Two of these sit back to back on a valve actuator's output shaft, one for each end of the 90° stroke. Each works two roller switches. Datum: shaft axis and the plane where the two meet.

- Shaft: 8 mm, plain, from a 12 mm shoulder 17.8 mm below the plane, on which the lower one stands, up to the indicator's hub 18.2 mm above the plane.
- Rollers: 4.8 mm across, 3 mm wide, centred 3.2 mm (signal) and 9.6 mm (travel) from the plane.
- Each roller rests 10.1 mm from the axis, clicks at 12.1 and hits its stop at 12.9.
- The travel switch clicks at the end of the stroke and stays pressed for 10° more. The signal switch clicks 8° earlier.
- The fitter sets each one by turning it on the shaft with a 12 mm spanner, with no screw to loosen. The rollers' drag, under 0.1 N m, must not shift it.
- Mains contacts are close by; the case warms to 50 °C.
- 20,000 a year.

Setting without a screw calls for friction that lasts. A plastic bore alone would creep loose, so the bore has a recess, 9.08 mm across and 7.3 mm deep, for a bought steel tolerance ring that slips at 0.3 N m. That is three times the rollers' drag and easy for a spanner.

The part is moulded in flame-retardant, glass-filled PBT, because it works beside mains contacts and must keep its radii when warm.

Both tracks are 5.9 mm wide and run at 10 mm radius, just clear of the resting rollers. The lobes rise to 12.6 mm, past the click at 12.1 and short of the stop at 12.9. The travel lobe's top spans 14°, which with its ramps keeps the switch pressed through the 10° of overtravel. The signal lobe is 8° wider on each side, so the same shape leads in either direction.

A hexagon for the spanner stands on the outer end. Three curved pockets core the thick middle.

CAD program (CadQuery, mm):

```python
"""Cam. The signal track, the travel track, and flats for a 12 mm spanner."""

import math
import cadquery as cq

DRAFT = 1
CAM_R, LOBE_R, CAM_BORE_R, CAM_HEX, CAM_HEX_H = 10, 12.6, 4, 12, 5
CAM_RING_R, CAM_RING_L = 4.5, 7  # the tolerance ring by which a cam grips the shaft
DWELL, SIGNAL_LEAD = 14, 8  # degrees: a lobe's top, the signal lobe's lead
SWITCH_T = 6.4


def polar(r, angle, about=(0, 0)):
    return about[0] + r * math.cos(math.radians(angle)), about[1] + r * math.sin(math.radians(angle))


CAM_H = 2 * SWITCH_T + CAM_HEX_H


def post(r, tip, root, draft):
    """A boss of radius r at its tip, which grows toward its root; with negative draft, a cored hole from its mouth."""
    root_r = r + abs(root - tip) * math.tan(math.radians(draft))
    return (
        cq.Workplane("XZ")
        .polyline([(0, tip), (r, tip), (root_r, root), (0, root)])
        .close()
        .revolve(360, (0, 0, 0), (0, 1, 0))
    )


def pockets(r, width, count, span, z0, z1):
    """A ring of curved pockets that are cored from z0 to z1."""
    inner, outer = r - width / 2, r + width / 2
    cores = cq.Workplane("XY", origin=(0, 0, z0))
    for k in range(count):
        middle = 360 / count * k
        start, end = middle - span / 2, middle + span / 2
        cores = (
            cores.moveTo(*polar(outer, start))
            .threePointArc(polar(outer, middle), polar(outer, end))
            .threePointArc(polar(width / 2, end + 90, polar(r, end)), polar(inner, end))
            .threePointArc(polar(inner, middle), polar(inner, start))
            .threePointArc(polar(width / 2, start - 90, polar(r, start)), polar(outer, start))
            .close()
        )
    return cores.extrude(z1 - z0, taper=DRAFT)


def lobe(dwell):
    """A round with one raised arc and straight ramps up to it."""
    ramp = dwell / 2 + math.degrees(math.acos(CAM_R / LOBE_R))
    return (
        cq.Workplane("XY")
        .moveTo(*polar(LOBE_R, -dwell / 2))
        .threePointArc(polar(LOBE_R, 0), polar(LOBE_R, dwell / 2))
        .lineTo(*polar(CAM_R, ramp))
        .threePointArc(polar(CAM_R, 180), polar(CAM_R, -ramp))
        .close()
    )


spanner_flats = (
    cq.Workplane("XY", origin=(0, 0, 2 * SWITCH_T - 1))
    .polygon(6, (CAM_HEX - 0.1) / math.cos(math.radians(30)))
    .extrude(CAM_H - (2 * SWITCH_T - 1), taper=0.6)
)

result = (
    lobe(DWELL + 2 * SIGNAL_LEAD)
    .extrude(SWITCH_T - 0.5, taper=0.55)
    .union(lobe(DWELL).extrude(2 * SWITCH_T - 1, taper=0.6))
    .union(spanner_flats)
    .cut(post(CAM_BORE_R + 0.04, CAM_H, 0, 0.55))
    .cut(post(CAM_RING_R + 0.04, 0, CAM_RING_L + 0.3, -0.55))
    .cut(pockets(7.4, 2, 3, 75, 0, 2 * SWITCH_T - 3))
)
```
